- Slide 6 mm to switch air between two outlets of a 5/2 valve.
- Datum: the middle of the valve block, x toward the pilot end.
- Block: 12 mm bore from −41 to 41 mm, ends chamfered 0.7 mm. Air chambers: inlet at 0 and exhausts at ±27.5 mm, each 7 mm wide; outlets at ±12 mm, 3.8 mm wide.
- At rest the inlet feeds the +12 outlet and the other one exhausts. Shifted, they change over.
- Pilot piston: touches the spool's end at +47 mm at rest and pushes it to +41 mm, with 266 N at 7 bar.
- Return spring: 9 mm inside, 11 mm outside, standing on a floor at −49 mm and 14 mm long at rest. It gives 12 to 25 N, too little to rely on against seal friction. Supply air must help, but the block has no passage to the spring's end.
- A stop stands at −47.5 mm.
- 100,000 cycles at 5 to 7 bar; 3,000 a year.

Four lands carry O-rings, at ±12 and ±35.5 mm from the spool's middle. Moving 3 mm either side of centre, the inner rings stand at 9 or 15 mm, just either side of an outlet. The outer ones run from 32.5 to 38.5 mm, always in plain bore.

The spool is turned from 6061 and hard anodised, since it slides in an aluminium bore. Its lands are 11.9 mm across. The 8.4 mm grooves squeeze 2 mm O-rings by a tenth, which keeps friction low. Between lands it is 7 mm, leaving 75 mm² for air.

At 88 mm long, it touches the pilot piston at rest and stays 0.5 mm off the stop when shifted. Its 7 mm tail stands inside the spring, which presses on the last land.

A 3.3 mm hole runs from the tail to a 2 mm cross hole in the middle neck, where supply air always stands. At 5 bar this returns the spool with 113 mm² × 0.5 MPa = 57 N.

The model, in CadQuery:

```python
"""Spool, drawn about its own middle, which stands at x = +3 mm from the block's middle at rest and at -3 mm when shifted."""

import cadquery as cq

PLAY = 0.05
NAMUR_W = 24
SPOOL_D = 12
SPOOL_NECK = 7
SPOOL_L = 88
LAND_W = 5
LANDS = (-35.5, -NAMUR_W / 2, NAMUR_W / 2, 35.5)

LAND_R = SPOOL_D / 2 - PLAY
SPOOL_GROOVES = [(8.4, x, 2.4) for x in LANDS] + [(SPOOL_NECK, (a + b) / 2, b - a - LAND_W) for a, b in zip(LANDS, LANDS[1:])]

spool = (
    cq.Workplane("YZ")
    .circle(SPOOL_NECK / 2)
    .extrude(SPOOL_L / 2, both=True)
    .union(cq.Workplane("YZ").circle(LAND_R).extrude(LANDS[-1] + LAND_W / 2, both=True))
)

for d, middle, w in SPOOL_GROOVES:
    ring = cq.Workplane("YZ", origin=(middle - w / 2, 0, 0)).circle(SPOOL_D).circle(d / 2).extrude(w)
    spool = spool.cut(ring)

# supply air behind the spool returns it with the spring
return_passage = cq.Workplane("YZ", origin=(-SPOOL_L / 2, 0, 0)).circle(3.3 / 2).extrude(38.5)
return_feed = cq.Workplane("XY", origin=(-7.3, 0, SPOOL_NECK / 2)).circle(2 / 2).extrude(-(SPOOL_NECK + 0.5))

result = spool.cut(return_passage).cut(return_feed)
```
